This is the outer shell over the front of a pool robot. It carries the handle and the deck, and passes their loads to the chassis. Coordinates are x from the middle, y rearward from the front axle, z from the floor.

- Chassis: 4.2 mm screws from below, at (±139, 49, 148) and (±138.5, 86, 166).
- Handle: seats at (±93, 6, 177), 3.5 mm screws from below, 160 N upward in all. Fingers need a recess behind it, back to y = 43 at z = 188; the deck forms its back wall, the cover its front and ends.
- Deck: fills an opening up to 216 mm wide, from y = -1 to the lid. 3.5 mm screws at (±101, 95, 213), feet at (±45, 6, 140). Two tongues, at x = ±10 to ±22, reach under the opening's front edge and hold the deck's front down. A 160 N cable pull enters it at (88, 64).
- Lid: its front edge runs from y 83, z 227 to y 105, z 176, and its 1.85 mm rim must overlap the cover.
- Tracks: outside x = ±159, 66 mm in radius round the axle at z = 66.
- Upper hull: from y = 24 rearward it lies 0.15 mm below the cover's lower edge, and follows it.

Sun and chlorine; 50,000 a year.

ASA keeps its colour and toughness in the sun, and a moulding can carry the shell, its part of the recess, seats and bosses in one piece. The wall is 2.5 mm throughout the skin.

The handle's 160 N is 80 N at each seat. Each seat is the top of a hollow post, 15 mm across with 2.5 mm walls, that widens downward by 2° a side. The screw head pulls against its underside. Four 8.6 mm bosses then pass the load to the chassis screws. The handle lies ahead of all four, so the front two take about 160 × 80/37 ÷ 2 = 173 N each, and the rear two are pressed down.

The deck's screws enter 3.4 mm tabs with bosses beneath. Webs 2.2 mm thick tie them to the cover's sides, because the cable's pull would otherwise bend the tabs. They suit a short pull; a lasting one would creep.

Behind the lid's edge the skin steps down 2 mm and runs on for 14 mm, so the lid's rim lies over it. The lower edge rises round the tracks and is also the mould's parting line.

CAD program (build123d, mm):

```python
"""Front cover."""

from functools import cache
from math import acos, cos, hypot, pi, radians, sin, tan
from build123d import *

Z = Vector(0, 0, 1)
FAR = 400
WALL = 2.5  # covers
RIB_DRAFT = 0.6
CORNER_R = 1.25
ROOT_R = 0.8
MEDIUM = (3.5, 2.8, 4.0, 7.4)
LARGE = (4.2, 3.3, 4.7, 8.6)
DOME = [(70, 180, -42, 325, 165, 4.3, 4.4, 0), (95, 178, -39, 322, 165, 4.3, 4.4, 0), (120, 174, -37, 318, 165, 4.2, 4.4, 0),
        (145, 168, -35, 312, 165, 3.85, 4.4, 0), (170, 159, -32, 304, 165, 3.3, 4.4, 0), (195, 147, -20, 293, 160, 2.95, 4.3, 0),
        (220, 124, -2, 279, 148, 2.9, 4.1, 0), (245, 95, 20, 260, 140, 2.9, 3.9, 0)]
RECESS = [(98, 50, -38, 2), (107, 72, -37, 4), (118, 84, -34, 6), (130, 90, -28, 7), (140, 93, -16, 7), (148, 95, 0, 5),
          (155, 96.5, 15, 2), (162.5, 98.5, 30, 0), (173, 101, 39.5, 0), (188, 105, 43, 0), (207, 109, 45, 0), (232, 113, 48, 0)]
CROWN_HALF = 110
CROWN = [(-50, 128, 120), (-25, 165, 157), (0, 192, 185), (25, 209, 203), (50, 221, 216), (83, 230, 226), (130, 237, 232),
         (190, 238, 231), (250, 230, 222), (335, 206, 197)]
BELT_LINE = [(-60, 80), (-25, 86), (-16, 103), (-3, 124), (17, 140), (62, 159), (105, 176), (140, 187), (240, 187), (300, 192)]
LID_SEAM = ((83, 227), (105, 176))  # the slanted joint between front cover and lid
GATE_FLATS = (-40.1, 307.2)  # y of the small flat at the hem, on which the front cover is fed; the second value is the upper hull's, and isn't used here
LID_LAP = 14
LAP_DROP = 2.0
DECK_PLAN = [(0, -1), (60, 1), (83, 7), (84, 17), (106, 33), (108, 120)]
DECK_SCREW, DECK_TAB_Z = (101, 95), 213
DECK_FOOT = (45, 6)
DECK_FOOT_Z = 140
DECK_SHELF = 1
HANDLE_HALF = 106.6
HANDLE_SCREW = (93, 6)
HANDLE_SEAT = 177
LID_NOSE = 75
TUB_TOP = 148
COVER_SCREWS = [(139, 49, TUB_TOP), (138.5, 86, 166)]


def outline(points, r=0):
    """A flat face through points (x, y) or (x, y, corner radius), looking up."""
    if sum(a[0] * b[1] - a[1] * b[0] for a, b in zip(points, [*points[1:], points[0]])) < 0:
        points = points[::-1]
    corners = []
    for before, here, after in zip([points[-1], *points], points, [*points[1:], points[0]]):
        p, radius = Vector(*here[:2]), here[2] if len(here) > 2 else r
        u, v = (Vector(*before[:2]) - p).normalized(), (Vector(*after[:2]) - p).normalized()
        half = acos(max(-1, min(1, u.dot(v)))) / 2
        if radius and half < 1.56:
            back = radius / tan(half)
            corners.append((p + u * back, p + (u + v).normalized() * (radius / sin(half) - radius), p + v * back))
        else:
            corners.append((p,))
    edges = []
    for corner, following in zip(corners, [*corners[1:], corners[0]]):
        if len(corner) > 1:
            edges.append(Edge.make_three_point_arc(*corner))
        if (corner[-1] - following[0]).length > 1e-6:
            edges.append(Edge.make_line(corner[-1], following[0]))
    return Face(Wire(edges))


def mirrored(half):
    """The points of a half outline, and those of the other side."""
    return [*half, *((-p[0], *p[1:]) for p in half[::-1] if p[0])]


def grown(points, by):
    """The same polygon with each side moved out by that much."""
    turn = 1 if sum(a[0] * b[1] - a[1] * b[0] for a, b in zip(points, [*points[1:], points[0]])) > 0 else -1
    out = []
    for before, here, after in zip([points[-1], *points], points, [*points[1:], points[0]]):
        p = Vector(*here[:2])
        u, v = (p - Vector(*before[:2])).normalized(), (Vector(*after[:2]) - p).normalized()
        m, n = u.cross(Z) * turn, v.cross(Z) * turn
        q = p + (m + n) * (by / (1 + m.dot(n)))
        convex = 1 if u.cross(v).Z * turn > 0 else -1
        out.append((q.X, q.Y, *(max(r + by * convex, 0.4) if r else 0 for r in here[2:])))
    return out


def prism(face, start, end, draft=0, plane=Plane.XY):
    """A face pulled from one level of a plane to another, narrowing on its way by the draft."""
    solid = Solid.extrude(face.moved(Location((0, 0, start))), Z * (end - start))
    if draft:
        sides = [f for f in solid.faces() if abs(f.normal_at().Z) < 0.5]
        solid = solid.draft(sides, Plane((0, 0, start), z_dir=Z * (end - start)), draft)
    return solid.moved(plane.location)


def block(x0, x1, y0, y1, z0, z1, draft=0, r=0):
    """A block that stands on z0 and narrows toward z1."""
    return prism(outline([(x0, y0), (x1, y0), (x1, y1), (x0, y1)], r), z0, z1, draft)


def across(profile, x0=-FAR, x1=FAR, draft=0):
    """A side profile (y, z) pulled across the robot."""
    return prism(outline(profile), x0, x1, draft, Plane.YZ)


def under(line, lift=0):
    """All that lies below a side line (y, z)."""
    points = [(y, z + lift) for y, z in line]
    return across([(-FAR, points[0][1]), *points, (FAR, points[-1][1]), (FAR, -50), (-FAR, -50)])


def peg(at, d, length, way=Z, draft=RIB_DRAFT):
    """A round boss, or the core pin of a hole: d across where it starts, narrowing by the draft."""
    plane = Plane(at, z_dir=way)
    if not draft:
        return Solid.make_cylinder(d / 2, length, plane)
    return Solid.make_cone(d / 2, d / 2 - length * tan(radians(draft)), length, plane)


def pilot(at, screw, depth, way=Z):
    """The cored hole in which a screw forms its thread."""
    return peg(Vector(at) - Vector(way) * 0.01, screw[1] + 0.15, depth, way)


def pair(*solids):
    """These, and their like on the other side of the robot."""
    return [*solids, *(s.mirror(Plane.YZ) for s in solids)]


def sides(places):
    return [(side * x, *rest) for x, *rest in places for side in (1, -1)]


def one(shape):
    solids = shape.solids()
    return solids[0] if len(solids) == 1 else Compound(solids)


def common(first, *others):
    for other in others:
        first = one(first.intersect(other))
    return first


def less(first, *others):
    return one(first.cut(*others))


def fused(first, *others):
    return one(first.fuse(*others))


def cut(*solids):
    add(list(solids), mode=Mode.SUBTRACT)


def keep(solid):
    add(solid, mode=Mode.INTERSECT)


def inside_corners(shape, where, least=45):
    """The edges at which two faces meet in an inside corner of at least that angle; where picks them by x, y and z of their middle, alike on both sides."""
    beside, found = {}, []
    for face in shape.faces():
        for edge in face.edges():
            beside.setdefault(edge, []).append(face)
    for edge, (face, *others) in beside.items():
        if others and edge.length > 1 and where(abs((p := edge @ 0.5).X), p.Y, p.Z):
            m, n = face.normal_at(p), others[0].normal_at(p)
            if m.get_angle(n) > least and m.cross(n).dot(edge % 0.5) < 0:
                found.append(edge)
    return found


def faired(rows, steps):
    """The rows, and more between them on a smooth curve."""
    ends = [[2 * a - b for a, b in zip(*rows[:2])], *rows, [2 * b - a for a, b in zip(*rows[-2:])]]
    between = [[b + t * (c - a) / 2 + t ** 2 * (2 * a - 5 * b + 4 * c - d) / 2 + t ** 3 * (3 * b - a - 3 * c + d) / 2 for a, b, c, d in zip(*ends[k:k + 4])]
               for k in range(len(rows) - 1) for t in (i / steps for i in range(steps))]
    return [*between, rows[-1]]


def skin(rows, inset=0.0, count=40):
    """A smooth body lofted through level rings, with its surface moved in by inset."""
    grid = []
    for z, half, front, rear, widest, full_front, full_rear, bow in faired(rows, max(3, 20 // (len(rows) - 1))):
        ring = []
        for k in range(count):
            c, s = sin(2 * pi * k / count), -cos(2 * pi * k / count)
            n = full_rear if s > 0 else full_front
            r = (abs(c) ** n + abs(s) ** n) ** (-1 / n)
            ring.append(Vector(half * r * c, widest + r * s * (rear - widest if s > 0 else widest - front) + bow * (r * c) ** 2, z))
        grid.append(ring)
    wires = []
    for i, ring in enumerate(grid):
        points = []
        for k, p in enumerate(ring):
            normal = (ring[(k + 1) % count] - ring[k - 1]).cross(grid[min(i + 1, len(grid) - 1)][k] - grid[max(i - 1, 0)][k]).normalized()
            level = Vector(normal.X, normal.Y, 0)
            past = abs(inset) / 4 * ((i == len(grid) - 1) - (i == 0))
            points.append(p - level * (inset / level.dot(level)) + Z * past)
        wires.append(Wire([Edge.make_spline(points, periodic=True, parameters=list(range(count + 1)))]))
    return Solid.make_loft(wires)


@cache
def dome(inset=0.0):
    return skin(DOME, inset)


@cache
def recess(inset=0.0):
    """The hand recess; inset moves its surface into the cover."""
    rows = [(z, half, -130, back, back - 40, 4, 6, bow) for z, half, back, bow in RECESS]
    rows[0] = (rows[0][0] - 0.75 * inset, *rows[0][1:])
    return skin(rows, -inset, 48)


@cache
def crown(inset=0.0):
    """All that lies under the crowned top."""
    reach, rows, wires = 1.7 + inset / 100, faired(CROWN, 3), []
    for k, (y, middle, side) in enumerate(rows):
        before, after = rows[max(k - 1, 0)], rows[min(k + 1, len(rows) - 1)]
        low = [z - inset * hypot(1, (after[i] - before[i]) / (after[0] - before[0])) for i, z in ((1, middle), (2, side))]
        edge, x, base = low[0] - (low[0] - low[1]) * reach ** 2, CROWN_HALF * reach, -20 - inset
        y += inset / 4 * ((k == len(rows) - 1) - (k == 0))
        wires.append(Wire([Edge.make_bezier((-x, y, edge), (0, y, 2 * low[0] - edge), (x, y, edge)),
                           *Wire.make_polygon([(x, y, edge), (x, y, base), (-x, y, base), (-x, y, edge)], close=False).edges()]))
    return Solid.make_loft(wires)


@cache
def body(inset=0.0):
    return common(dome(inset), crown(inset))


def ahead_of_lid(lap=0.0):
    """All that lies ahead of the lid's front edge, or of a line that much further back."""
    (y0, z0), (y1, z1) = LID_SEAM
    lean = (y1 - y0) / (z0 - z1)
    return across([(-FAR, 0), (y0 + lap + lean * z0, 0), (y0 + lap + lean * (z0 - 260), 260), (-FAR, 260)])


def deck_opening(by=0.0):
    return prism(outline(grown(mirrored(DECK_PLAN), by)), 100, 250)


@cache
def front_body(inset=0.0):
    """Front cover and deck as one body, with the step that the lid laps over."""
    lead = 3 * inset / WALL
    nose = common(less(body(inset), recess(inset)), ahead_of_lid(-lead))
    lap = less(common(body(inset + LAP_DROP), ahead_of_lid(LID_LAP + 30)), ahead_of_lid(-lead - 6))
    return fused(nose, lap)


def handle_posts(inset=0.0):
    return [peg((x, y, HANDLE_SEAT - inset), 15 - 2 * inset, 40, -Z, -2) for x, y in sides([HANDLE_SCREW])]


with BuildPart() as cover:
    add(front_body())
    add(handle_posts())
    fillet(inside_corners(cover.part, lambda x, y, z: abs(y - HANDLE_SCREW[1]) < 10), ROOT_R)
    cut(front_body(WALL))
    cut(*handle_posts(WALL))
    cut(*[common(post, front_body(WALL - 0.2)) for post in handle_posts(-0.3)])
    keep(ahead_of_lid(LID_LAP))
    cut(deck_opening(), under(BELT_LINE))
    cut(block(-100, 100, -60, GATE_FLATS[0], 70, 100))
    # Radii behind the edge of the hand recess, in the step under the lid, and in the posts
    fillet(inside_corners(cover.part, lambda x, y, z: y < 20 and (x > HANDLE_HALF or x > 60 and z < DECK_FOOT_Z)), CORNER_R)
    fillet(inside_corners(cover.part, lambda x, y, z: y > LID_NOSE or abs(z - HANDLE_SEAT + WALL) < 0.1), ROOT_R)
    # Bosses for the screws from the chassis flange
    add([common(peg(foot, LARGE[3], 50, Z, -RIB_DRAFT), dome(WALL / 2)) for foot in sides(COVER_SCREWS)])
    cut(*[common(pilot(foot, LARGE, 45), dome(WALL - 0.3)) for foot in sides(COVER_SCREWS)])
    cut(*[peg((x, y, HANDLE_SEAT - 4), MEDIUM[2], 5, draft=0) for x, y in sides([HANDLE_SCREW])])
    # Tabs that carry the deck; webs tie them to the cover's sides, and take the cable's pull
    x, y = DECK_SCREW
    edge = DECK_PLAN[-1][0]
    upright = common(block(edge - 1, edge + 2.9, y - 5.6, y + 4.8, DECK_TAB_Z - 3.6, 230, -RIB_DRAFT), body(LAP_DROP + WALL / 2), ahead_of_lid(LID_LAP))
    add(pair(less(upright, deck_opening())))
    add(pair(block(x - 5, edge + 1, y - 4.4, y + 2.9, DECK_TAB_Z, DECK_TAB_Z - 3.4)))
    add(pair(peg((x, y, DECK_TAB_Z), MEDIUM[3], 12, -Z)))
    web = common(block(x + 2.4, 145, y - 1.1, y + 1.1, DECK_TAB_Z - 12, 230, -RIB_DRAFT), body(LAP_DROP + WALL / 2))
    add(pair(less(web, block(0, edge + 1, y - 2, y + 2, DECK_TAB_Z - 1, 240))))
    fillet(inside_corners(cover.part, lambda x, y, z: x > edge + 10 and abs(y - DECK_SCREW[1]) < 2), ROOT_R)
    cut(*pair(pilot((x, y, DECK_TAB_Z), MEDIUM, 13, -Z)))
    x, y = DECK_FOOT
    add(pair(less(block(x - 1.4, x + 1.4, -12, y + 3, 152, DECK_FOOT_Z - 4, RIB_DRAFT), recess(WALL / 2), block(0, 60, DECK_SHELF, 30, DECK_FOOT_Z, 170, -4))))

result = cover.part
```
